An 80 kg flange motor stands upright on the grinding head, and this piece holds it at the right height and in line with the shaft below. Take the deck as zero height.

On the deck sits a hub flange of 199.92 diameter and 12 high, whose screw heads reach height 20 within radius 92. It is the centring feature below. The motor's face lies at height 40. It has a 300 flange, a 229.96 spigot 4 mm long and four M12 screws on a 265 circle, which run down into threads in the deck. The two centres may differ by no more than 0.06 mm.

The motor gives 72 N m and its mass centre is some 200 mm above its face. The head is sometimes tipped back by 65 degrees. Volume is 120 a year, in wet dust.

Both centring diameters must share one axis, so I turn them in one piece: a ring with a 200 mm bore for the lower 10 mm and a 230 mm bore above it. The lower bore fits over the hub's flange and the upper one takes the motor's spigot. The hub's screw heads stand free inside the ring.

Bores of exactly 200 and 230 mm let the centres stray by 0.04 and 0.02 mm, which is all of the 0.06 allowed and leaves nothing for the lathe. So the lower bore, drawn at 200, must be turned to between 199.93 and 199.96 mm and the upper one to between 230.00 and 230.03, both in one clamping. At worst that gives 0.02 + 0.035 = 0.055 mm, and leaves 0.005 mm for any offset between the two bores.

The loads are light. Tipped back, the motor pulls with about 140 N m on a ring 296 mm across. Aluminium 6061-T6 is ample, and hollow bar saves boring out the middle.

Four 13.5 mm holes let the motor's long screws pass through to the deck, so the ring is only squeezed and needs no threads. A waist, 5 mm deep and 20 mm high, takes off a quarter of a kilogram and still leaves almost 4 mm outside the holes. Aluminium doesn't rust, but wet concrete dust is alkaline and eats it, so the ring can't stay bare. Its outside, with the waist, gets epoxy paint; the end faces and the bores are masked.

The part in OpenSCAD (millimetres):

```openscad
// Motor adapter. z is the height above the floor; the deck, the brief's zero, lies at z = 262.

$fn = 360;
eps = 0.01;

CLEAR_M12 = 13.5;  // ISO 273 medium

TOP_PLATE_Z = 250;
MOTOR_Z = 302;
TOP_PLATE_T = 12;
DECK = TOP_PLATE_Z + TOP_PLATE_T;
FIXED_FLANGE_D = 200;
MOTOR_SPIGOT = 230;
MOTOR_SCREWS = circle_of(132.5, 4, 45);
ADAPTER = [
    [FIXED_FLANGE_D / 2, DECK, 1],
    [148, DECK, 1],
    [148, MOTOR_Z, 1],
    [MOTOR_SPIGOT / 2, MOTOR_Z, 1],
    [MOTOR_SPIGOT / 2, DECK + 10],
    [FIXED_FLANGE_D / 2, DECK + 10, 0.5]
];
ADAPTER_WAIST = [286, DECK + 12, MOTOR_Z - 8];

function polar(r, angle) = [r * cos(angle), r * sin(angle)];

function circle_of(r, count, first = 0) =
    [for (k = [0 : count - 1]) polar(r, first + 360 * k / count)];

function xy(p) = [p[0], p[1]];

function toward(a, b, distance) = a + (b - a) / norm(b - a) * distance;

// The corners [r, z] of a turned section; a third number is a corner's chamfer.
function chamfered(points) =
    let (n = len(points))
    [for (k = [0 : n - 1])
        let (here = xy(points[k]))
        each len(points[k]) > 2
            ? [for (step = [-1, 1]) toward(here, xy(points[(k + step + n) % n]), points[k][2])]
            : [here]];

module holes(d, z0, z1, spots = [[0, 0]]) {
    for (spot = spots)
        translate([spot[0], spot[1], z0 - eps])
            cylinder(d = d, h = z1 - z0 + 2 * eps);
}

module groove(d, z0, z1) {
    rotate_extrude()
        translate([d / 2, z0])
            square([d / 2, z1 - z0]);
}

module adapter() {
    difference() {
        rotate_extrude()
            polygon(chamfered(ADAPTER));
        groove(ADAPTER_WAIST[0], ADAPTER_WAIST[1], ADAPTER_WAIST[2]);
        holes(CLEAR_M12, DECK, MOTOR_Z, MOTOR_SCREWS);
    }
}

adapter();
```
